- Floor and front wall of a box on a robot's arm, in which a sprung slider takes up slack in the tool hose.
- Datum: centre of the box's round rear end, on the tray's underside; x forward, y left.
- Four M8 bosses on the arm: x = 5 and 255, y = −92 and −36.
- A U-shaped hood stands on the tray: 444 mm wide, rear radius 222 mm, legs to x = 412, 148 mm high.
- Hose lines pass the front at y = ±150, 66 mm up, through 69 mm openings. The outlet collar at y = −150 has four M5 screws on a 96 mm circle.
- The slider is 20 mm thick, guided along y = −150, and moves 130 mm from x = 40.
- Its spring pushes on the front's inside, at x = 418, with up to 190 N.
- Moves with the arm, in dust. 1,500 a year.

Floor and front wall are one sheet with a single bend, so the spring's push needs no joint. I laser-cut it from 5 mm aluminium 5052-H32, bend it and powder-coat it.

The push acts about 61 mm above the floor: 190 × 61 = 11.6 N m. Over 150 mm of the bend that is 19 MPa. The thickness also serves the floor, which overhangs the bosses by 258 mm on one side.

A 20 mm slot, 150 mm long, guides the slider. Its ends are the slider's stops: 20 mm of slider plus 130 mm of travel.

One rear corner follows the hood's radius. The other stays nearly square and has two 22 mm holes.

The wall ends 2 mm below the hood's top. Four pressed-in M5 nuts hold the outlet collar, so its screws go in from outside.

The model, in CadQuery:

```python
"""Retraction tray."""

import cadquery as cq

CLEARANCE = {3: 3.4, 4: 4.5, 5: 5.5, 6: 6.6, 8: 9, 10: 11, 12: 13.5, 16: 17.5, 20: 22}
CLINCH_NUTS = {4: (5.4, 7.9, 2), 5: (6.4, 8.7, 2), 6: (8.75, 11.05, 4)}  # shank, body, height

TRAY_SHEET = 5
HOOD_RADIUS = 222
HOOD_FRONT = 412
HOOD_HEIGHT = 148
HOSE_LANE, HOSE_LEVEL = 150, 66  # of the lines' two legs in the box
TRAY_WALL = HOOD_FRONT + 6
HOSE_EYE = 69
SLIDER_X, SLIDER_TRAVEL, SLIDER_THICK = 40, 130, 20
SLIDER_SLOT = 20

r = HOOD_RADIUS
radius = 1.25 * TRAY_SHEET  # inside the bend
front = TRAY_WALL - radius
bend_top = TRAY_SHEET + radius
wall_top = bend_top + HOOD_HEIGHT - 8
slot_length = SLIDER_THICK + SLIDER_TRAVEL

# floor, bend and wall
tray = (
    cq.Workplane("XZ")
    .moveTo(-r, 0)
    .lineTo(front, 0)
    .tangentArcPoint((TRAY_WALL + TRAY_SHEET, bend_top), relative=False)
    .lineTo(TRAY_WALL + TRAY_SHEET, wall_top)
    .lineTo(TRAY_WALL, wall_top)
    .lineTo(TRAY_WALL, bend_top)
    .tangentArcPoint((front, TRAY_SHEET), relative=False)
    .lineTo(-r, TRAY_SHEET)
    .close()
    .extrude(r, both=True)
)

# rounded corners
tray = tray.edges("|Z and <X and <Y").fillet(24)
tray = tray.edges("|Z and <X and >Y").fillet(r)
tray = tray.edges("|X and >Z").fillet(8)

# openings in the floor
tray = (
    tray.copyWorkplane(cq.Workplane("XY", origin=(130, -64, 0)))
    .rarray(250, 56, 2, 2)
    .circle(CLEARANCE[8] / 2)
    .cutBlind(TRAY_SHEET)
    .copyWorkplane(cq.Workplane("XY"))
    .pushPoints([(28 - r, 62 - r), (62 - r, 28 - r)])
    .circle(22 / 2)
    .cutBlind(TRAY_SHEET)
    .copyWorkplane(cq.Workplane("XY", origin=(SLIDER_X + slot_length / 2, -HOSE_LANE, 0)))
    .rect(slot_length, SLIDER_SLOT)
    .cutBlind(TRAY_SHEET)
)

# hose eyes in the wall, and the holes for self-clinching nuts around the outlet
tray = (
    tray.copyWorkplane(cq.Workplane("YZ", origin=(TRAY_WALL, 0, HOSE_LEVEL)))
    .pushPoints([(-HOSE_LANE, 0), (HOSE_LANE, 0)])
    .circle(HOSE_EYE / 2)
    .cutBlind(TRAY_SHEET)
    .copyWorkplane(cq.Workplane("YZ", origin=(TRAY_WALL, -HOSE_LANE, HOSE_LEVEL)))
    .polarArray(96 / 2, 45, 360, 4)
    .circle(CLINCH_NUTS[5][0] / 2)
    .cutBlind(TRAY_SHEET)
)

result = tray
```
